A 42 kg rover drives over sand, gravel and stones on wheels whose axles run 130 mm above the ground, and eight wheels are needed a year. Each bolts to a turning hub with a 26 mm spigot, a 57 mm flange and six M4 threads on a 46 mm circle; from the flange's outer face, a fixed sleeve rim, also 57 mm across, starts 7 mm inboard and must be kept free of soil, and a fixed leg enters the wheel from inboard, reaching up to 90 mm from the axis at 132 mm inboard. The drive gives up to 14 N m, and a stone may push with 840 N on either edge of the tread.

A tyre on a metal rim would need several parts. One sintered PA12 piece makes tread, spokes and boss together, and eight a year do not pay for a mould.

The tread is a 3 mm shell, 140 mm wide and slightly barrel-shaped. It carries 24 zigzag grousers, 4 mm high, for grip in sand. Fourteen 7 mm blade spokes stay mostly on the outer side, which leaves the inside open for the leg.

A stone on an edge would fold so thin a shell. The open inner edge therefore has a ring 14 mm wide and 8 deep, still 111 mm from the axis, and the outer edge a bead 10 wide and 4 deep.

The boss bolts on through 8 mm of nylon, with steel sleeves under the screws so that the joint cannot creep loose. Its 59 mm bore runs 1 mm clear round the sleeve's rim and keeps gravel and clods out. Sand finer than 1 mm would get through the bare gap, so stiff grease fills it. Each time the wheel goes on, the rim is wiped clean and given a fresh coat 1.5 mm thick, some 3 ml; the boss slides over it, fills the gap and pushes the rest inboard as a bead. Sand sticks to this bead, and is wiped off with the old grease when the wheel next comes off.

CAD program (CadQuery, mm):

```python
"""Wheel. It turns about z, which points inboard; the hub flange's outer face lies at z = -54."""

import cadquery as cq

BOTH = (-1, 1)
BOND = 0.05  # the holes for the steel sleeves are this much wider, and the sleeves are bonded in
LIMITERS, LIMITED = {3: (3.1, 4.5, 7, 1), 4: (4.3, 6.5, 12, 1), 5: (5.3, 8, 15, 1)}, 8  # steel sleeves under screws on nylon: bore, outside, head and its height; their length

SLEEVE_LENGTH = 53
SLEEVE_Y = 6
HUB_NOSE = 26
HUB_Z = -SLEEVE_LENGTH - 1
HUB_FLANGE = 6
HUB_DISC = 57
WHEEL_FACE = HUB_Z - HUB_FLANGE
WHEEL_BOSS = (70, 30)
HUB_SCREWS = (46, 6)  # bolt circle, count
WHEEL_R, WHEEL_OUTER, WHEEL_INNER, RIM, GROUSER, CROWN = 130, -62, 78, 3, 4, 4
RIM_RINGS = [(8, WHEEL_INNER - 14, WHEEL_INNER), (4, WHEEL_OUTER + 4, WHEEL_OUTER + 14)]  # inside the shell's edges, against stones: depth, from, to
SPOKES, SPOKE, GROUSERS, GROUSER_WIDTH = 14, 7, 24, 2.4
ZIGZAG = [(-15, 67.5), (-15, 41), (15, 20)]  # half a grouser: along the tread, from its middle


def ring_of(body, count):
    """Copies of a body evenly spaced about z, the first half a step from x."""
    shape = body.val()
    return (
        cq.Workplane("XY")
        .polarArray(0, 180 / count, 360, count)
        .eachpoint(lambda place: shape.moved(place))
    )


def crowned(radius, thick):
    """A barrel-shaped band of the wheel, radius at its crown."""
    middle = (WHEEL_OUTER + WHEEL_INNER) / 2
    return (
        cq.Workplane("XZ")
        .moveTo(radius - CROWN, WHEEL_OUTER)
        .threePointArc((radius, middle), (radius - CROWN, WHEEL_INNER))
        .lineTo(radius - CROWN - thick, WHEEL_INNER)
        .threePointArc((radius - thick, middle), (radius - CROWN - thick, WHEEL_OUTER))
        .close()
        .revolve(360, (0, 0, 0), (0, 1, 0))
    )


face, shell, middle = SLEEVE_Y + WHEEL_FACE, WHEEL_R - GROUSER, (WHEEL_OUTER + WHEEL_INNER) / 2
outer, inner, root = face - LIMITED, face - LIMITED + WHEEL_BOSS[1], WHEEL_BOSS[0] / 2 - 3
zigzag = [(y, middle + b * z) for b in BOTH for y, z in ZIGZAG[::-b]]
blade = [(root, outer + 2), (shell - CROWN - 1.5, WHEEL_OUTER + 2), (shell - 2.6, -25), (shell - 1.5, 22), (shell - 14, -6), (60, -22), (root, inner - 2)]

grouser = (
    cq.Workplane("YZ", origin=(WHEEL_R - 16, 0, 0))
    .polyline(zigzag)
    .offset2D(GROUSER_WIDTH / 2, "intersection")
    .extrude(18)
    .intersect(crowned(WHEEL_R, GROUSER + 1))
)
wheel = crowned(shell, RIM).union(ring_of(grouser, GROUSERS))

for depth, start, end in RIM_RINGS:
    wheel = wheel.union(
        cq.Workplane("XY", origin=(0, 0, start))
        .circle(shell - CROWN - 1)
        .circle(shell - CROWN - RIM - depth)
        .extrude(end - start)
    )

# stiff grease fills the gap round the sleeve's rim
boss_r, nose_r, disc_r, edge = WHEEL_BOSS[0] / 2, (HUB_NOSE + 0.3) / 2, (HUB_DISC + 2) / 2, 1
boss = (
    cq.Workplane("XZ")
    .polyline([
        (nose_r + edge, outer), (boss_r - edge, outer),
        (boss_r, outer + edge), (boss_r, inner - edge),
        (boss_r - edge, inner), (disc_r + edge, inner),
        (disc_r, inner - edge), (disc_r, face),
        (nose_r + edge, face), (nose_r, face - edge),
        (nose_r, outer + edge),
    ])
    .close()
    .revolve(360, (0, 0, 0), (0, 1, 0))
)
spoke = cq.Workplane("XZ").polyline(blade).close().extrude(SPOKE / 2, both=True)
wheel = wheel.union(boss).union(ring_of(spoke, SPOKES))

limiter_holes = (
    cq.Workplane("XY", origin=(0, 0, face))
    .polarArray(HUB_SCREWS[0] / 2, 0, 360, HUB_SCREWS[1])
    .circle((LIMITERS[4][1] + BOND) / 2)
    .extrude(-LIMITED)
)
result = wheel.cut(limiter_holes)
```
